A robot's upper arm has an opening in its back, 52 mm across the arm and 48 mm along it, through which a circuit board's plugs are reached. This piece closes it. Round the opening lies a recess, 72.4 × 56.4 mm and 2 mm deep, with four M3 threads on 62 × 42 mm about the same centre. A stepper motor inside the arm, behind the opening, draws its cooling air in here, while fingers and dropped screws should stay out. It carries no load beyond a hand's push and is taken off for service. One a year, for a dry room.

The recess and the air shape this plate. Seven slots, 2.5 mm wide and 36 mm long, give about 620 mm² of inlet, yet stop a finger or an M3 screw's head. They run along the arm at 7 mm spacing, which keeps them inside the opening and clear of the screws.

The plate is 72 × 56 mm, 0.2 mm smaller than its recess on each side, and 2 mm thick, so it lies flush. It is printed flat and solid in PLA: the incoming air keeps it cool, and a sparse filling would make no sense in so thin a plate. Four 3.4 mm holes take button-head screws, whose low heads stay on the surface, since a countersunk head, 1.9 mm deep, would leave almost nothing of a 2 mm plate to hold.

The model, in CadQuery:

```python
"""Hatch, where it lies in the arm: X across the arm, Y out of its back, Z along it from the shoulder's axis.

The middle of the plate's outer face, over the opening's centre, is at (0, 45, 167).
"""

import cadquery as cq

CLEAR = 3.4
ARM_HALF = 45
HATCH_Z = 167
HATCH_SIZE = (72, 56)
HATCH_SCREWS = (62, 42)
HATCH_T = 2
VENT_W, VENT_PITCH = 2.5, 7
AT_HATCH = cq.Plane(origin=(0, ARM_HALF, HATCH_Z), xDir=(1, 0, 0), normal=(0, 1, 0))

hatch = (
    cq.Workplane(AT_HATCH)
    .rect(*HATCH_SIZE)
    .extrude(-HATCH_T)
    .rarray(VENT_PITCH, 1, 7, 1)
    .slot2D(36, VENT_W, 90)
    .cutBlind(-HATCH_T)
    .rarray(*HATCH_SCREWS, 2, 2)
    .hole(CLEAR)
)

result = hatch
```
